- Shields a router's upright control board from wood and plastic chips that fall from above, and holds its two cooling fans. Plugs and fuses must stay visible.
- Datum: the board's middle; u to the right, v up.
- Board: 140 x 66 mm. Four pillars at u ±66, v ±29 hold the cover's inner face 40 mm off the board, with M3 screws.
- Plugs: those of motors and spindle leave over the board's top edge, those of supply and USB over its left edge; they rise up to 15 mm from its face. Their wires must pass.
- Fans: 40 x 40 x 10 mm, inside the cover, at u -3.5 and 42.5, v 11. Screws on a 32 mm square, ducts 37.4 mm with 21 mm hubs. They draw air through the cover; fingers must stay out.
- Indoors, 500 a year.

Seeing the plugs asks for a clear sheet, and at 500 a year laser-cut acrylic with one hot bend needs only a simple form, not a mould. I use 3 mm.

The flat panel covers the board's full 140 mm width. At the top it bends over an inner radius of 3 mm into a roof that reaches 24 mm back toward the board. That leaves 16 mm to the board's face, so the 15 mm plugs pass under the roof's edge while most falling chips land on top.

Each fan has a grille of five slots, 4 mm wide at 7 mm pitch and 22 to 36 mm long, following the round duct. Outside the hub they open about 360 mm² of the duct's 752 mm², and 3 mm bars remain between them. Cutting the grille into the panel saves separate finger guards on the outside only. The panel alone doesn't keep fingers out from the inside: the cover's ends and bottom are open, 30 mm remain between fans and board, and the right fan's duct begins 9 mm from the cover's edge. So each fan has a 40 mm wire guard on its board side, held by the fan's own screws. These are M3 x 20: panel, fan and a 4 mm lock nut take 17 mm, which leaves 3 mm for the guard's eyes, and the screws end 23 mm from the board's face.

Twelve 3.4 mm holes take the screws of pillars and fans.

CAD program (CadQuery, mm):

```python
"""Board cover. Its roof keeps falling chips off the board, and it carries the fans behind its grilles.

x is u and y is v; the cover's inner face lies on z = 0, the board's face on z = -40.
"""

import cadquery as cq

M3_CLEAR = 3.4
BOARD = (140, 66, 1.6)
BOARD_R = 2
BOARD_POST_X = 19.5
BOARD_CORNERS = [(x * 66, y * 29) for x in (-1, 1) for y in (-1, 1)]
BOARD_PLATE_T = 3
COVER_ROOF, COVER_BEND = 24, 3  # its roof reaches in to 1 short of the tallest plug; inner radius
BOARD_FAN = (40, 10, 32)  # side, thickness, screw pitch
BOARD_FANS = [(BOARD_POST_X + i * 23, 11) for i in (-1, 1)]  # each over two drivers
BOARD_FAN_HOLES = [(x + i * BOARD_FAN[2] / 2, y + k * BOARD_FAN[2] / 2) for x, y in BOARD_FANS for i in (-1, 1) for k in (-1, 1)]
GRILLE_SLOT, GRILLE_PITCH, GRILLE_LENGTHS = 4, 7, [22, 33, 36, 33, 22]

t, low, inner = BOARD_PLATE_T, -BOARD[1] / 2, BOARD[1] / 2 + COVER_BEND
cover = (
    cq.Workplane("YZ")
    .moveTo(low, 0)
    .lineTo(inner - COVER_BEND, 0)
    .tangentArcPoint((inner, -COVER_BEND), relative=False)
    .lineTo(inner, -COVER_ROOF)
    .lineTo(inner + t, -COVER_ROOF)
    .lineTo(inner + t, -COVER_BEND)
    .tangentArcPoint((inner - COVER_BEND, t), relative=False)
    .lineTo(low, t)
    .close()
    .extrude(BOARD[0] / 2, both=True)
    .edges("(|Z and <Y) or (|Y and <Z)")
    .fillet(BOARD_R)
)

for k, long in enumerate(GRILLE_LENGTHS, -(len(GRILLE_LENGTHS) // 2)):
    slots = (
        cq.Workplane("XY")
        .pushPoints([(x, y + k * GRILLE_PITCH) for x, y in BOARD_FANS])
        .slot2D(long, GRILLE_SLOT)
        .extrude(t)
    )
    cover = cover.cut(slots)

# the fans' screws, M3 x 20, also hold a wire guard on each fan's board side
holes = cq.Workplane("XY").pushPoints(BOARD_CORNERS + BOARD_FAN_HOLES).circle(M3_CLEAR / 2).extrude(t)
cover = cover.cut(holes)

result = cover
```
